- Needed: 120 a year, for the welded frame of an outdoor patrol robot.
- Job: prop the front end of a frame rail against kerb knocks.
- Datum: the middle of the top face of a 25.4 mm square cross tube, in the plane of the rail's outer side.
- The rail, also 25.4 mm square, runs forward at right angles to that tube. Its underside is 155.9 mm above the datum.
- A second cross tube carries the rail straight above the datum.
- A plate hangs under the rail and stands 8 mm out past its side. Its rear face is 157 mm ahead of the datum.
- A kerb lifts the rail with 3.9 kN, 207 mm ahead of the datum.
- Rain and road salt.

The lifted rail wants to turn about its joint with the upper cross tube with 3.9 kN × 207 mm, about 810 N m. A strut from the lower tube to the rail passes some 102 mm from that point, so it is pulled with 7.9 kN if it takes everything.

A flat strip does for a pull. I cut it from 4.76 mm mild steel by laser, with no bends. It is narrowest at its foot, about 19.2 mm across, which gives 7,900 / (19.2 × 4.76) = 86 MPa against a yield of 235.

The foot stands on the cross tube over 20 mm. The top lies flat on the rail's side, 28 mm long and 16 mm high, so it can be welded round its edges without notching the rail. Its front edge ends at 157 mm, level with the hanging plate's rear face, and so clears the part that stands out.

Bare mild steel would rust in road salt, so the strut is painted with the frame after welding.

The model, in build123d:

```python
"""Front strut, drawn flat: x runs to the rear and y up, from the middle of its foot on the lower cross tube.

It ends on the rail's side, at the hanging plate: off a kerb the frame's front end stays under 170 MPa."""

from build123d import *

WHEELBASE = 620
FRONT_X = -WHEELBASE / 2
FENDER_Z1 = 344
TUBE = 25.4
THIN_PLATE = 4.76
DECK_Z = FENDER_Z1
RAIL_Z = DECK_Z - TUBE / 2
BAY_X = 103
CROSS_Z = (150, RAIL_Z - TUBE)
STRUT_FOOT, STRUT_LAP, STRUT_RISE = 20, 28, 16  # length on the lower cross tube; length and height on the rail's side
FRONT_PIN_L = 100
STRUT_Z = (CROSS_Z[0] + TUBE / 2, DECK_Z - TUBE + STRUT_RISE)  # from the top of a lower cross tube to the side of a rail

nose, top = FRONT_X + FRONT_PIN_L / 2 + BAY_X, STRUT_Z[1] - STRUT_Z[0]
with BuildPart() as part:
    with BuildSketch():
        Polygon((-STRUT_FOOT / 2, 0), (STRUT_FOOT / 2, 0), (STRUT_FOOT / 2, 6), (nose + STRUT_LAP, top), (nose, top),
                (nose, top - STRUT_RISE), align=None)
    extrude(amount=THIN_PLATE)

result = part.part
```
